- The input gear of a small planetary stage, mounted straight on a motor's rotor. A walking robot has four, so eight are needed a year.
- Rotor face (datum, z = 0): a pilot 8 mm across and 1.5 mm high, and four M3 threads, 4 mm deep, on a 25 mm circle.
- Three nylon planets surround it: 21 teeth, module 1, 20 degree pressure angle, axes 18 mm from the motor's. Their teeth run from z = 4.5 to 14.5.
- Torque: 0.5 N m continuous, 1.05 N m peak, in both directions.
- The motor runs at up to 6600 rpm. The stage is greased and works indoors, and should run quietly.

The centre distance settles the teeth: 2 × 18 / 1 − 21 = 15. Shared by three planets at a 7.5 mm radius, the peak torque puts 1.05 / (3 × 0.0075) = 47 N on a tooth. Over 10 mm of width, with a form factor of 0.29, the root sees about 16 MPa. Sintered PA12 can carry that, runs quietly against nylon planets, and needs no gear cutter for eight pieces.

Gear and mounting flange are one piece. The flange is 34 mm across and 4 mm thick, which leaves 0.5 mm to the planets. Its four M3 screws are countersunk so that nothing stands up into them, and their heads just clear the 17 mm tip circle. A shallow bore fits over the rotor's pilot and centres the gear.

Each tooth is thinned by 0.12 mm, since a sintered flank is neither smooth nor exact enough to mesh without play.

CAD program (build123d, mm):

```python
"""Sun gear. Stands on a rotor."""

import math
from functools import cache
from build123d import *

GAP = 0.5  # axial room between pieces that turn past each other
SLIP = 0.2
CLEAR = {2: 2.4, 2.2: 2.6, 2.9: 3.4, 3: 3.4, 4: 4.5, 5: 5.5}
MOTORS = {"roll": (92, 30, 36, 4), "hip": (58, 22, 25, 3), "ankle": (60, 20, 25, 3)}
MOTOR_PILOT = (8, 1.5)
SUN_Z = 15
PLANET_M = 1
PLANET_W = 10
PRINT_LASH = 0.12
SUN_FLANGE = (34, 4)
CENTRE = ((0, 0),)


def polar(r, angles, centre=(0, 0)):
    return [(centre[0] + r * math.cos(math.radians(a)), centre[1] + r * math.sin(math.radians(a))) for a in angles]


def circle_of(r, count, start=0, centre=(0, 0)):
    return polar(r, [start + 360 * k / count for k in range(count)], centre)


def post(d, z0, z1, at=CENTRE, on=Plane.XY, mode=Mode.ADD):
    with Locations(on), Locations(*[(x, y, (z0 + z1) / 2) for x, y in at]):
        Cylinder(d / 2, abs(z1 - z0), mode=mode)


def bore(d, z0, z1, at=CENTRE, on=Plane.XY):
    post(d, z0, z1, at, on, Mode.SUBTRACT)


def sink(d, mouth, depth, at=CENTRE, on=Plane.XY):
    """A 90 degree countersink, d across at its mouth; depth has the sign of the way in."""
    radii = (d / 2, d / 2 - abs(depth))[::1 if depth > 0 else -1]
    with Locations(on), Locations(*[(x, y, mouth + depth / 2) for x, y in at]):
        Cone(*radii, abs(depth), mode=Mode.SUBTRACT)


def flush_holes(m, top, end, at):
    """Clearance holes for ISO 10642 screws."""
    bore(CLEAR[m], top, end, at)
    sink(2.24 * m, top, math.copysign((2.24 * m - CLEAR[m]) / 2, end - top), at)


def slab(sketch, z0, z1, on=Plane.XY, mode=Mode.ADD):
    extrude(on.offset(min(z0, z1)) * sketch, abs(z1 - z0), dir=on.z_dir, mode=mode)


@cache
def involute(module, teeth, thin, top=1.0, root=1.25):
    """Teeth of 20 degrees, the first on +x; thin comes off each tooth's thickness."""
    r, pressure = module * teeth / 2, math.radians(20)
    base, tip, floor = r * math.cos(pressure), r + top * module, r - root * module

    def half(radius):
        a = math.acos(min(base / radius, 1))
        return math.degrees((math.pi * module / 2 - thin) / (2 * r) + math.tan(pressure) - pressure - math.tan(a) + a)

    start, step = max(base, floor), 360 / teeth
    with BuildLine() as tooth:
        for side in (-1, 1):
            ThreePointArc(*[polar(q, [side * half(q)])[0] for q in (start, 0.55 * start + 0.45 * tip, tip)])
            if floor < start:
                Line(*[polar(q, [side * half(start)])[0] for q in (floor, start)])
        ThreePointArc(*polar(tip, (-half(tip), 0, half(tip))))
        ThreePointArc(*polar(floor, (half(start), step / 2, step - half(start))))
    return Face(Wire([edge.rotate(Axis.Z, k * step) for k in range(teeth) for edge in tooth.edges()]))


def motor_bolts(motor):
    return circle_of(MOTORS[motor][2] / 2, 4)


d, t = SUN_FLANGE
with BuildPart() as p:
    post(d, 0, t)
    slab(involute(PLANET_M, SUN_Z, PRINT_LASH), t, t + GAP + PLANET_W)
    bore(MOTOR_PILOT[0] + SLIP / 2, 0, MOTOR_PILOT[1] + GAP)
    flush_holes(3, t, 0, motor_bolts("hip"))

result = p.part
```
